- Lower of two stacked discs that join a toy beam to a mini servo's horn. This one takes the turning force.
- Datum: the servo's axis, with the horn's arm along +x.
- The arm is 1.6 mm thick. It has a round root of 5.8 mm, tapers from 5.0 mm wide at the axis to 3.8 mm, and ends 17.6 mm out. It stands on a 6.8 mm round shoulder, which supports the disc.
- The upper disc must lie flat on both arm and disc. One screw on the axis clamps it down.
- Beam pins with cross-shaped shanks, 4.8 mm over and 1.8 mm wide in the arms, pass through both discs. They stand 5.66 mm from the axis at +y and -y, with a spare place at -x. Their cross arms lie at 45° to x. Fingers can push them out.
- 0.16 N m at stall, indoors.
- Turning parts stay within 20 mm of the axis; 5,000 a year.

The disc has to be exactly as thick as the arm, and 1.6 mm is a stock thickness of FR4 board. Stock varies by ±10%, though, or 0.16 mm: a thick disc would keep the upper one off the arm, and a thin one would hang clear of the shoulder. The shop must therefore pick panels that gauge 1.55 to 1.65 mm. A board shop routes it from a panel without a mould, which suits 5,000 a year.

The slot follows the arm with 0.1 mm all round and runs out through the rim, because the arm is longer than the disc's 15 mm radius. Using the arm's full length keeps the force low: 0.16 / 0.015 = 11 N at the rim. The play there and the play at the root add up under load: 0.2 / 15 = 0.013 rad, or about 0.8° either way if the clamped discs slip.

Round the axis the slot is 6.0 mm across, so the disc still rests on the outer 0.4 mm of the 6.8 mm shoulder. Only 0.7 mm remains between slot and cross holes, a good reason for a stiff glass laminate.

The cross holes are 0.03 mm under the shanks for a light press. Their arm ends have 0.5 mm corners, which a 1 mm cutter can make.

The model, in OpenSCAD:

```openscad
// Lower disc. Its slot takes the horn's arm, which drives it.

$fn = 192;

GRID = 8;
PIN_D = 4.8;
CROSS_W = 1.8;
CROSS_R = 0.5;
CROSS_GRIP = 0.03;  // the holes are this much smaller than the cross; the router is offset to a trial pin
ROOT_R = 0.3;
SEAT_PLAY = 0.2;
DISC_D = 30;
DISC_T = 1.6;
DISC_PIN_R = GRID / sqrt(2);  // corners of one grid square about the axis: the diagonal takes an L-beam, a side a straight one
HORN_REACH = 17.6;
HORN_TIP_D = 3.8;
HORN_ROOT_D = 5.8;
HORN_NECK_W = 5;

// A Technic axle's section, with its arms along x and y.
module cross_outline(less = 0) {
    root_r = ROOT_R + less / 2;
    offset(r = -root_r) offset(delta = root_r)
        offset(r = CROSS_R) offset(delta = -CROSS_R)
            for (turn = [0, 90])
                rotate(turn) square([PIN_D - less, CROSS_W - less], center = true);
}

// The horn's arm, along x.
module arm_outline(more = 0) {
    tip_x = HORN_REACH - HORN_TIP_D / 2;
    neck = (HORN_NECK_W + more) / 2;
    tip = (HORN_TIP_D + more) / 2;
    circle(d = HORN_ROOT_D + more);
    polygon([[tip_x, tip], [0, neck], [0, -neck], [tip_x, -tip]]);
    translate([tip_x, 0]) circle(tip);
}

module disc_outline() {
    difference() {
        circle(d = DISC_D);
        for (angle = [90, 180, 270])
            rotate(angle) translate([DISC_PIN_R, 0]) rotate(45) cross_outline(CROSS_GRIP);
    }
}

linear_extrude(DISC_T)
    difference() {
        disc_outline();
        arm_outline(SEAT_PLAY);
    }
```
